A rail-running trolley has a narrow body and wide-set wheels. At each end one cross member carries the side members from which the wheels hang. Design that cross member. Positions are from the trolley's middle, along the member.

- Bought clamps hang it under two frame pipes at ±138 mm.
- At ±244 mm a bought clamp 24 mm wide holds each side member.
- All these clamps hook onto a rib 10 mm wide and 1.6 mm thick on a 7 mm neck; opposite ribs are 28 mm apart over their faces.
- An M4 screw at ±189 mm, on the face toward the trolley's end, holds a brace.
- It passes through 32 mm holes in the body's side panels.
- The wheels' inner faces stand at ±269 mm, and a 2 mm cap closes each end.
- Load: up to 450 N upward at each side member, one wheel's share doubled for uneven rails.
- Damp greenhouse air. Two per trolley, 60 a year.

The clamps settle the section: ribbed 28 mm pipe, bought anodised in 6063 and sawn to length. Nothing is left to do but two holes, drilled in a jig and tapped M4.

The length follows from the ends. The outer clamps reach to 256 mm, so the pipe must go at least that far, and the wheels begin at 269. I cut it at 258 mm each side, 516 in all, which leaves 9 mm between the end cap and the wheel.

Between the frame pipe and the side member it is a cantilever of 106 mm. The moment is 450 x 106 = 47,700 N mm on a section modulus of about 1,010 mm³, or 47 MPa, well below the alloy's yield.

The M4 holes go through one wall only, into the rib that faces the trolley's end. There they lie at mid-height, where vertical bending hardly stresses the pipe.

CAD program (FreeCAD, mm):

```python
"""Outrigger, drawn on end: z runs along it from the trolley's middle, and -x faces the trolley's end."""

import FreeCAD as App
import Part
from FreeCAD import Vector

UP = Vector(0, 0, 1)
LEFT = Vector(-1, 0, 0)
PIPE, PIPE_CORE, PIPE_BORE = 28, 23.2, 20
RIB_W, RIB_T, RIB_NECK = 10, 1.6, 7
PIPE_R = PIPE / 2
OUTER_X = 244
GUSSET_X = 189
HANGER_X = OUTER_X + PIPE_R


def about(size, middle=0):
    return middle - size / 2, middle + size / 2


def holes(shape, d, spots, way, depth):
    return shape.cut([Part.makeCylinder(d / 2, depth, spot, way) for spot in spots])


def pipe(start, end):
    """A length of the ribbed pipe along z."""
    length = end - start
    base = Vector(0, 0, start)
    core = Part.makeCylinder(PIPE_CORE / 2, length, base)
    neck = Part.makeBox(PIPE - RIB_T, RIB_NECK, length, Vector(-(PIPE - RIB_T) / 2, -RIB_NECK / 2, start))
    rib = Part.makeBox(RIB_T, RIB_W, length, Vector(PIPE_R - RIB_T, -RIB_W / 2, start))
    rib = rib.makeFillet(0.5, [e for e in rib.Edges if abs(e.Length - length) < 1e-6])
    parts = [neck.rotated(Vector(), UP, turn) for turn in (0, 90)]
    parts += [rib.rotated(Vector(), UP, turn) for turn in (0, 90, 180, 270)]
    body = core.multiFuse(parts).removeSplitter()
    return body.cut(Part.makeCylinder(PIPE_BORE / 2, length, base))


def rib_holes(shape, d, side, stations, depth=PIPE_R):
    """Holes into the rib on one side of a pipe: through one wall, or through both with a depth of PIPE."""
    return holes(shape, d, [side * PIPE_R + Vector(0, 0, z) for z in stations], side * -1, depth)


part = pipe(*about(2 * HANGER_X))
part = rib_holes(part, 4, LEFT, [-GUSSET_X, GUSSET_X])

result = part.removeSplitter()
Part.show(result)
```
